- Covers the cable opening at the foot of a square aluminium column and holds two motor leads there.
- The opening is 36 mm wide and 23 high, open at the floor plate. Take the middle of its lower edge as datum.
- Two M3 threads in the 5 mm column wall: 23 mm either side, 13 up.
- A groove 36 mm wide and 2.5 deep runs up the column face above the opening.
- Each lead has a soft moulded neck, 12 mm in diameter and 2.5 mm long, between a 17 mm collar outside and a small barb inside. The leads sit 19 mm apart, 13 up.
- People will trip over the leads and tug at them.
- Indoors; 1,500 a year.

The leads' necks set the thickness: at 2.5 mm the barb snaps home behind the plate and the collar rests on its face, so a tug goes into the plate and not the wires.

The plate is 55 × 27 mm. It overlaps the opening by 9.5 mm at each side, where the screws sit, and by 4 mm above. Between the two 12 mm holes 7 mm of material remains, and the collars clear each other by 2 mm.

I mould it in ABS. It is flat, with four straight holes, so a plain two-part tool without slides makes it. Corners have a 2 mm radius.

All four holes lie on one line, so the pull on the leads is level with the screws. The column's groove leaves a 2.5 mm slit behind the top edge; in a dry hall I accept that.

The model, in OpenSCAD:

```openscad
// Outlet plate.

$fn = 96;

clear_m3 = 3.4;
outlet = [55, 27, 2.5];
outlet_corner = 2;
outlet_screws = 46;
leads = 19;
lead_at = 13;
lead_neck = 12;
eps = 0.01;

// [x, y, diameter] of the holes for the leads and the screws.
outlet_holes = [
    for (side = [1, -1]) [side * leads / 2, lead_at, lead_neck],
    for (side = [1, -1]) [side * outlet_screws / 2, lead_at, clear_m3]
];

module outlet_blank() {
    linear_extrude(outlet[2])
        translate([-outlet[0] / 2, 0])
            offset(r = outlet_corner)
                offset(delta = -outlet_corner)
                    square([outlet[0], outlet[1]]);
}

difference() {
    outlet_blank();
    for (hole = outlet_holes)
        translate([hole[0], hole[1], -eps])
            cylinder(d = hole[2], h = outlet[2] + 2 * eps);
}
```
